A 200 A cable lug of aluminium needs its clamping screw. Depths are in mm below the lug's top face.

- Thread in the lug: 5/8-18 UNF.
- The cable bore crosses the thread: 15.5 diameter, centred 16 deep, so its crown is 8.25 deep.
- The screw's hole ends in a flat floor 22.9 deep. The screw must reach it, to catch the smallest wire.
- Backed out until the bore is clear, the screw must stay in its thread and rise no more than 15 above the lug.
- Tightened to 42 N·m with a 3/8 in hexagon key, onto stranded copper or aluminium.
- −40 to 120 °C, with the joint staying tight.
- 60,000 a year.

Length comes first. With the bore clear, the tip is 8.25 mm deep, so a 21 mm screw rises 12.75 mm, inside the 15 allowed. On the hole's floor its top sinks only 1.9 mm, and the key still reaches.

Aluminium expands with the lug, so heat changes the clamping little. 7075-T6 is strong enough for the socket. Between the thread's root (14.1) and the hexagon's corners (11.1) a thin tube remains, and 42 N·m puts about 124 MPa of shear in it, against a yield near 290.

The screw is turned and threaded from bar, then broached and tinned. The hexagon is 9.6 mm across flats and 10.5 mm deep. Its pilot hole is 9.7 mm, so the broach cuts only the corners, and it runs to 12 mm to leave room for chips. A 45° chamfer narrows the tip to an 8 mm flat, which keeps a full-diameter edge off the strands.

The model, in FreeCAD:

```python
"""Line screw."""

import FreeCAD as App
import Part
from FreeCAD import Vector
from math import cos, pi, radians, sin, tan

INCH = 25.4
LINE_D = 5 / 8 * INCH
POINT = 140
LINE_HEX, LINE_MOUTH, LINE_CHAMFER = 9.6, 11.4, 0.9  # takes a 3/8 in key
LINE_HEX_DEPTH, LINE_PILOT, LINE_PILOT_DEPTH, LINE_POINT = 10.5, 9.7, 12, 118
LINE_SCREW_L, LINE_TIP_D = 21, 8


def make_hole(*steps, mouth=0, point=POINT):
    """A drilled hole from z = 0 downward: steps of (diameter, depth), a drill's point, and a 90 degree mouth of that diameter."""
    cone = 1 / tan(radians(point / 2))
    first = steps[0][0]
    outline = [(0, 0), (mouth / 2, 0), (first / 2, (first - mouth) / 2)] if mouth else [(0, 0), (first / 2, 0)]
    for (d, depth), (inner, _) in zip(steps, [*steps[1:], (0, 0)]):
        outline += [(d / 2, -depth), (inner / 2, -depth - (d - inner) / 2 * cone)]
    points = [Vector(x, 0, z) for x, z in outline]
    profile = Part.Face(Part.makePolygon(points + points[:1]))
    return profile.revolve(Vector(0, 0, 0), Vector(0, 0, 1), 360)


def make_set_screw(d, length, tip_d, top_chamfer, key, key_depth):
    """A socket set screw, from its top face at z = 0 downward."""
    screw = Part.makeCylinder(d / 2, length, Vector(0, 0, -length))
    tip_edges = [e for e in screw.Edges if e.CenterOfMass.z < -length + 0.001]
    screw = screw.makeChamfer((d - tip_d) / 2, tip_edges)
    top_edges = [e for e in screw.Edges if e.CenterOfMass.z > -0.001]
    screw = screw.makeChamfer(top_chamfer, top_edges)
    corner = key / 2 / cos(pi / 6)
    points = [Vector(corner * cos(i * pi / 3), corner * sin(i * pi / 3), 0) for i in range(6)]
    socket = Part.Face(Part.makePolygon(points + points[:1])).extrude(Vector(0, 0, -key_depth))
    return screw.cut(socket)


screw = make_set_screw(LINE_D, LINE_SCREW_L, LINE_TIP_D, LINE_CHAMFER, LINE_HEX, LINE_HEX_DEPTH)
screw = screw.cut(make_hole((LINE_PILOT, LINE_PILOT_DEPTH), mouth=LINE_MOUTH, point=LINE_POINT))

result = screw
Part.show(result)
```
